- Carries the vacuum and signal devices, about 1 kg, beside a lifter's turning head.
- Datum: the turning axis on the housing's back face, seen from the front; x right, y up, mm.
- Housing: M6 threads at (-22, 95), (-62, 77).
- Keep clear: a carriage plate up to y 65, a hose channel from x -8, and the mast 18 behind, x ±60, with its cap at the top 12 behind, x ±63.
- Held from the front, M4: valve (-118, 191), (-118, 259); filter (-212, 260), (-162, 260); tees (-236, 227), (-180, 227); hose clip (-81, 259).
- Threaded in their backs, M4: terminal box (-277, 130), (-157, 130); vacuum switch (-232, 190), (-214, 190); gauge (-176, 187), (-158, 187); beacon (-234, 25), (-234, 43).
- 22 mm button and lamp: (-267, 220), (-267, 184), 36 deep.
- It rides up and down with the head. Ten a year.

All devices sit on one flat plate, so the vacuum line can be built and tested on the bench before two M6 screws fix it to the housing.

The plate is 5 mm of 6061-T6. That gives seven M4 threads enough length for the devices held from the front, with no loose nuts behind the plate. The other four devices have threads of their own and get eight 4.5 mm clearance holes.

The outline follows its surroundings. Near the housing its lower edge runs at y 67, 2 mm above the carriage plate, and its inner edge stops at x -12, clear of the hose. The button and lamp reach 36 mm back, so their 22.3 mm holes lie far outside the mast. A tongue 28 mm wide reaches down to carry the beacon.

Outline and holes are laser-cut, then the threads are tapped. Tumbling breaks the edges before powder coating.

The model, in CadQuery:

```python
"""Valve plate. z = 0 is its back; its front, z = 5, lies on the housing's back face."""

import math
import cadquery as cq

CLEARANCE = {4: 4.5, 6: 6.6}  # ISO 273
PANEL_HOLE = 22.3
CLIP_REACH = 17


def lug_spots(x, y, span, angle=0):
    a = math.radians(angle)
    dx, dy = span / 2 * math.cos(a), span / 2 * math.sin(a)
    return [(x + dx, y + dy), (x - dx, y - dy)]


VALVE_PLATE_SCREWS = [(-22, 95), (-62, 77)]
VALVE_PLATE_T = 5
BEACON_AT, BEACON_SCREWS = (-234, 34), (-9, 9)
VALVE_PLATE_OUTLINE = [(-297, 95, 10), (BEACON_AT[0] - 14, 95, 3), (BEACON_AT[0] - 14, 16, 4), (BEACON_AT[0] + 14, 16, 4),
                       (BEACON_AT[0] + 14, 95, 3), (-100, 95, 10), (-72, 67, 5), (-12, 67, 5), (-12, 115, 10),
                       (-56, 170, 10), (-56, 268, 4), (-297, 268, 4)]
GRIP_AT, READY_AT = (-267, 220), (-267, 184)
# devices: x, y, span, angle
HEAD_BOX = (-217, 130, 120)
SWITCH, GAUGE = (-223, 190, 18), (-167, 187, 18)
VALVE = (-118, 225, 68, 90)
FILTER = (-187, 260, 50)
TEE_Y = 240
TEES = [(GAUGE[0], TEE_Y), (SWITCH[0], TEE_Y)]
CHECK_AT = (-64, 244)
TEE_EYE = (-13, -13)
CHECK_CLIP_Y = 259
VALVE_FRONT_SCREWS = [*lug_spots(*VALVE), *lug_spots(*FILTER),
                      *[(x + TEE_EYE[0], y + TEE_EYE[1]) for x, y in TEES],
                      (CHECK_AT[0] - CLIP_REACH, CHECK_CLIP_Y)]  # tapped M4
VALVE_BACK_SCREWS = [*[p for device in (HEAD_BOX, SWITCH, GAUGE) for p in lug_spots(*device)],
                     *[(BEACON_AT[0], BEACON_AT[1] + y) for y in BEACON_SCREWS]]


def make_plate(points, t):
    """A plate through corners (x, y, radius)."""
    plate = cq.Workplane("XY").polyline([p[:2] for p in points]).close().extrude(t)
    for x, y, radius in points:
        plate = plate.edges(cq.selectors.NearestToPointSelector((x, y, t / 2))).fillet(radius)
    return plate


result = (
    make_plate(VALVE_PLATE_OUTLINE, VALVE_PLATE_T)
    .faces(">Z").workplane(origin=(0, 0, 0))
    .pushPoints(VALVE_FRONT_SCREWS).hole(4)
    .pushPoints(VALVE_BACK_SCREWS).hole(CLEARANCE[4])
    .pushPoints([GRIP_AT, READY_AT]).hole(PANEL_HOLE)
    .pushPoints(VALVE_PLATE_SCREWS).hole(CLEARANCE[6])
)
```
